This part closes the rear of a small motor's frame, holds the rear bearing and carries the position sensor. Datum: the frame's end face, z rearward; seen from behind, x right, y up.

- Frame: bore 54 H6; cross outline 60 over all, arms 39.5 wide; tapered notch at x = -30, 11.3 wide at the end face, 2.45 long, cut 1.6 into the wall.
- Four M3 tie bolts at (25.5, 15.25) and each quarter turn; four M3 cover screws at (25.5, -15.25) likewise. Cover lands at z = 7, its gasket at 3.5.
- Ball bearing 6000, 26 x 8, free to slide in its seat, from z = -1.5, then a 1.4 spring washer; 144 N radial, 40 N axial. The shaft, 10 across to z = 9.5 and then 8, runs on through this part to the sensor.
- Sensor: seat z = 7, pilot 30 x 2.5, two M2.5 at 44° and 224° on a 45 circle.
- Connection board: 51 across, rear face at z = -3.5, with bare vias. Its live pins end at z = -3.1, radius 15; its three live solder posts, 2 across, at 60°, 90° and 120° on a 42 circle, end at z = -0.5. Keep 1.5 away from them all. Wires enter at +y.
- M3 earth screw: radius 20, 195°.
- 85 °C; 20,000 a year.

Bearing, frame and sensor must share one axis, so one A380 die casting carries all three seats, which are then machined. The bearing seat is held within 0.02 of the spigot.

The spigot is 2 long and 53.99 across. It is left out over 19 mm at the top, for the wires, and at the clocking tongue. The tongue has 0.15 of play in its notch.

The bearing boss has a 2.5 wall and ends at z = -0.5. That leaves the bearing 1 mm proud but keeps 2.6 to the live pins. The seat's floor is at 7.9, which is the bearing's rear face at 6.5 plus the washer's 1.4.

Between boss and drum a ring-shaped recess, 31 to 51 across at its mouth, gives the wires room. Three ribs cross it where the earth screw and the two sensor screws need thread; elsewhere the web is 2 thick. Four ears rise to z = 7 for the cover's screws. Outer walls have 1.5° of draft and pockets 3°.

CAD program (CadQuery, mm):

```python
"""Rear bracket. Die casting that seats on the frame at z = 0; it holds the floating bearing and carries the encoder."""

import math
import cadquery as cq

SIZE = 60
LOBE_W = 39.5
LOBE_R = 2
RELIEF_R = 5
BRACKET_AT = 59
GASKET_AT = 62.5
BRACKET_T = GASKET_AT - BRACKET_AT
BOLT_X, BOLT_Y = 25.5, 15.25  # one corner of each lobe holds a tie bolt, the other a cover screw
BOLT_HOLE = 3.4
DRAFT, CORE_DRAFT = 1.5, 3  # outer walls and cored pockets of the castings
LEAD_IN = 0.3
SPIGOT_L, SPIGOT_PLAY = 2, 0.01  # spigots are drawn in the middle of h6
FRAME_BORE = 54
TONGUE_ROOT, TONGUE_TIP, TONGUE_L = 11, 7.5, 2.3
TONGUE_T = 1.3
REAR_BEARING = (10, 26, 8)  # 6000
REAR_BEARING_AT = 57.5
WAVE_H = 1.4
REAR_SEAT_FLOOR = REAR_BEARING_AT + REAR_BEARING[2] + WAVE_H - BRACKET_AT
DRUM_D, DRUM_BORE, DRUM_H, WEB_T = 53, 49, 7, 2
HUB_BOSS_D, SEAT_PILOT_D, SEAT_PILOT_H = 31, 30, 2.5
LIVE_RELIEF = 1  # boss and spigot stand back from the bare pins and vias of the connection board
BOSS_MOUTH = REAR_BEARING_AT + LIVE_RELIEF - BRACKET_AT
GREASE_GAP_D = 10.8
SPIGOT_GAP = 19  # the spigot is left out at the power cores and at the tongue
EAR_D = 6
BOSS_FROM = 2.8  # where the three ribs that take screws begin, behind the seat
EARTH_R = 20
EARTH_ANGLE = 195
EARTH_RIB_W = 6.5
ENCODER_PCD = 45  # all screws of the encoder stand on this circle
CLAMP_ANGLES = (44, 224)
CLAMP_RIB_W = 5.5


def polar(radius, angle):
    return radius * math.cos(math.radians(angle)), radius * math.sin(math.radians(angle))


def turned(x, y, angle):
    return polar(math.hypot(x, y), math.degrees(math.atan2(y, x)) + angle)


def lean(height, angle):
    return height * math.tan(math.radians(angle))


TIE_BOLTS = [turned(BOLT_X, BOLT_Y, 90 * k) for k in range(4)]
COVER_SCREWS = [turned(BOLT_X, -BOLT_Y, 90 * k) for k in range(4)]
EARTH_SCREW = polar(EARTH_R, EARTH_ANGLE)
CLAMP_SCREWS = [polar(ENCODER_PCD / 2, angle) for angle in CLAMP_ANGLES]


def revolved(*corners):
    """A round piece from the corners (radius, z) of its half section."""
    return cq.Workplane("XZ").polyline(corners).close().revolve(360, (0, 0, 0), (0, 1, 0))


def body_arcs():
    """The rounded corners of the four-lobed section, as arcs (centre, radius, from angle, to angle)."""
    far, side, relief = SIZE / 2 - LOBE_R, LOBE_W / 2 - LOBE_R, LOBE_W / 2 + RELIEF_R
    return [
        (turned(x, y, 90 * k), radius, start + 90 * k, stop + 90 * k)
        for k in range(4)
        for x, y, radius, start, stop in (
            (far, -side, LOBE_R, -90, 0),
            (far, side, LOBE_R, 0, 90),
            (relief, relief, RELIEF_R, 270, 180),
        )
    ]


def drum_arcs(corner=1):
    """The drum with its four ears; corner is the fillet at the foot of the ears."""
    foot = DRUM_D / 2 + corner
    spread = math.degrees(math.asin((EAR_D / 2 + corner) / foot))
    arcs = []
    for x, y in COVER_SCREWS:
        a = math.degrees(math.atan2(y, x))
        arcs += [
            (polar(foot, a - spread), corner, a - spread + 180, a + 90),
            ((x, y), EAR_D / 2, a - 90, a + 90),
            (polar(foot, a + spread), corner, a + 270, a + spread + 180),
            ((0, 0), DRUM_D / 2, a + spread, a + 90 - spread),
        ]
    return arcs


def pocket_arcs(inner, outer, rib_a, rib_b, corner=1.1):
    """The pocket between two circles and two ribs (angle, width), anticlockwise from rib a to rib b."""
    (a, width_a), (b, width_b) = rib_a, rib_b
    near, far = inner + corner, outer - corner

    def spread(width, radius):
        return math.degrees(math.asin((width / 2 + corner) / radius))

    a_near, a_far = a + spread(width_a, near), a + spread(width_a, far)
    b_near, b_far = b - spread(width_b, near), b - spread(width_b, far)
    return [
        ((0, 0), outer, a_far, b_far),
        (polar(far, b_far), corner, b_far, b + 90),
        (polar(near, b_near), corner, b + 90, b_near + 180),
        ((0, 0), inner, b_near, a_near),
        (polar(near, a_near), corner, a_near + 180, a + 270),
        (polar(far, a_far), corner, a + 270, a_far + 360),
    ]


def drafted(arcs, z, height, angle):
    """The section of arcs and the straight lines between them, raised from z; its walls lean in by the angle of draft."""
    wires = []
    for level, inset in ((z, 0), (z + height, lean(height, angle))):
        section, last = cq.Workplane("XY", origin=(0, 0, level)), None
        for (x, y), radius, start, stop in arcs:
            # hollow arcs run clockwise and grow as the walls lean in
            r = radius - inset if stop > start else radius + inset
            first, middle, end_point = (
                (x + dx, y + dy) for dx, dy in (polar(r, t) for t in (start, (start + stop) / 2, stop))
            )
            if last is None:
                section = section.moveTo(*first)
            elif math.dist(last, first) > 1e-6:
                section = section.lineTo(*first)
            section = section.threePointArc(middle, end_point)
            last = end_point
        wires.append(section.close().val())
    return cq.Workplane(obj=cq.Solid.makeLoft(wires, True))


def tongue_corners():
    """The clocking tongue seen from the side, (y, z), with its root on z = 0."""
    root, tip = TONGUE_ROOT / 2, TONGUE_TIP / 2
    return [(-root, 0), (-root, -0.5), (-tip, -TONGUE_L), (tip, -TONGUE_L), (root, -0.5), (root, 0)]


spigot, seat, c = (FRAME_BORE - SPIGOT_PLAY) / 2, REAR_BEARING[1] / 2, LEAD_IN
web, end, pilot = DRUM_H - WEB_T, DRUM_H + SEAT_PILOT_H, (SEAT_PILOT_D - SPIGOT_PLAY) / 2
floor, slope = REAR_SEAT_FLOOR, lean(BOSS_FROM + SPIGOT_L, CORE_DRAFT)

bracket = revolved((0, -SPIGOT_L), (spigot - c, -SPIGOT_L), (spigot, c - SPIGOT_L), (spigot, 0), (0, 0))
gap, mouth = SPIGOT_GAP / 2, SPIGOT_GAP / 2 + lean(SPIGOT_L, CORE_DRAFT)
spigot_gap = (
    cq.Workplane("YZ", origin=(spigot - 6, 0, 0))
    .polyline([(-gap, 0), (-mouth, -SPIGOT_L), (mouth, -SPIGOT_L), (gap, 0)])
    .close()
    .extrude(12)
)
for angle in (90, 180):
    bracket = bracket.cut(spigot_gap.rotate((0, 0, 0), (0, 0, 1), angle))
bracket = bracket.union(drafted(body_arcs(), 0, BRACKET_T, DRAFT))

# drum, with four ears that centre the cover and take its screws
bracket = bracket.union(drafted(drum_arcs(), BRACKET_T, DRUM_H - BRACKET_T, DRAFT))
bracket = bracket.union(revolved((0, DRUM_H), (pilot, DRUM_H), (pilot, end - c), (pilot - c, end), (0, end)))

# room for the wires round the bearing boss, which goes on as pockets between three ribs
boss, wall = HUB_BOSS_D / 2 + slope, DRUM_BORE / 2 - slope
room = revolved(
    (HUB_BOSS_D / 2, -SPIGOT_L),
    (DRUM_BORE / 2 + LIVE_RELIEF, -SPIGOT_L),
    (DRUM_BORE / 2, LIVE_RELIEF - SPIGOT_L),
    (wall, BOSS_FROM),
    (boss, BOSS_FROM),
)
bracket = bracket.cut(room.faces(">Z").edges().fillet(0.5))
ribs = sorted([(EARTH_ANGLE, EARTH_RIB_W), *[(angle, CLAMP_RIB_W) for angle in CLAMP_ANGLES]])
ribs.append((ribs[0][0] + 360, ribs[0][1]))
for rib_a, rib_b in zip(ribs, ribs[1:]):
    pocket = pocket_arcs(boss + 0.05, wall - 0.05, rib_a, rib_b)
    bracket = bracket.cut(drafted(pocket, BOSS_FROM - 0.5, web - BOSS_FROM + 0.5, CORE_DRAFT))
bracket = bracket.edges(
    cq.selectors.BoxSelector((-SIZE, -SIZE, web - 0.01), (SIZE, SIZE, web + 0.01), boundingbox=True)
).fillet(0.7)

tongue = (
    cq.Workplane("YZ", origin=(lean(TONGUE_L, DRAFT) - SIZE / 2, 0, 0))
    .polyline(tongue_corners())
    .close()
    .extrude(TONGUE_T)
    .edges("|X")
    .edges("<Z")
    .fillet(1.6)
)
bracket = bracket.union(tongue)

# bearing seat, with the wave washer on its floor
bracket = bracket.cut(
    revolved(
        (0, -SPIGOT_L),
        (boss, -SPIGOT_L),
        (boss, BOSS_MOUTH),
        (seat + c, BOSS_MOUTH),
        (seat, BOSS_MOUTH + c),
        (seat, floor),
        (GREASE_GAP_D / 2, floor),
        (GREASE_GAP_D / 2, end),
        (0, end),
    )
)
result = (
    bracket.copyWorkplane(cq.Workplane("XY", origin=(0, 0, end)))
    .pushPoints(TIE_BOLTS)
    .hole(BOLT_HOLE)
    .pushPoints([*COVER_SCREWS, EARTH_SCREW])
    .hole(3)
    .pushPoints(CLAMP_SCREWS)
    .hole(2.5)
)
```
